We need the piece that joins the lower and upper halves of a therapy chair's mast, 120 a year. Take the middle of its top face as datum, x forward, y left.

Three upright stainless tubes, 42.4 outside with 4.5 mm walls, come up from below at y = -55, 0 and 55. Three more of the same size start from the top face at the same points and lean 15° back. A 38 mm cross tube runs behind, straight for 220 mm. Its front is at x = -26 and its axis 3 mm below the datum. All seven tubes are joined to this piece for good, and the lower ones are already closed at their feet.

The worst load is 610 N m, bending the mast forward, with 2.4 kN downward. The joint is wiped with disinfectant daily.

A flat plate lets every tube end be a plain saw cut. I make it from 6 mm stainless 304, the same metal as the tubes, laser cut and welded to them.

The leaning tubes meet the plate in ovals that reach 22 mm fore and aft; the upright ones reach 21.2 mm. The walls almost line up, so the load passes nearly straight through and hardly bends the plate. Shared by three tubes of 4,600 mm³ section modulus, 610 N m gives 44 MPa.

The outline is a slot shape, 162 by 52 mm. Its straight rear edge lies at x = -26, where it meets the cross tube, and it leaves a 4 mm ledge round the ovals for the weld. A 10 mm hole at each tube's centre vents the closed tubes, so that hot gas doesn't blow through the last of the seam.

CAD program (build123d, mm):

```python
"""Knee plate. The origin is the middle of its underside; the brief's datum, the top face, lies at z = 6."""

from build123d import *

MAST_PITCH = 55
PLATE_T = 6
PLATE_R = 26
PITCH = {3: 0.5, 4: 0.7, 5: 0.8, 6: 1, 8: 1.25, 10: 1.5}
LOW = (Align.CENTER, Align.CENTER, Align.MIN)
UP = (0, 0, 1)


def cut_bores(bores):
    for hole in bores:
        with Locations(Plane(hole.at, z_dir=hole.along)):
            Cylinder(hole.d / 2, hole.thread or hole.depth, align=LOW, mode=Mode.SUBTRACT)
            if hole.thread:
                Cylinder((hole.d - PITCH[hole.d]) / 2, hole.depth, align=LOW, mode=Mode.SUBTRACT)
            if hole.sink:
                Cone(hole.sink / 2, hole.d / 2, (hole.sink - hole.d) / 2, align=LOW, mode=Mode.SUBTRACT)


MAST_Y = (-MAST_PITCH, 0, MAST_PITCH)


def mast_plate(radius, holes):
    with BuildSketch() as outline:
        SlotCenterToCenter(2 * MAST_PITCH, 2 * radius, rotation=90)
        for y, d in zip(MAST_Y, holes):
            with Locations((0, y)):
                Circle(d / 2, mode=Mode.SUBTRACT)
    return outline.sketch


outline = mast_plate(PLATE_R, (10, 10, 10))
height = PLATE_T
bores = ()

with BuildPart() as piece:
    extrude(outline, height, dir=UP)
    cut_bores(bores)

result = piece.part
```
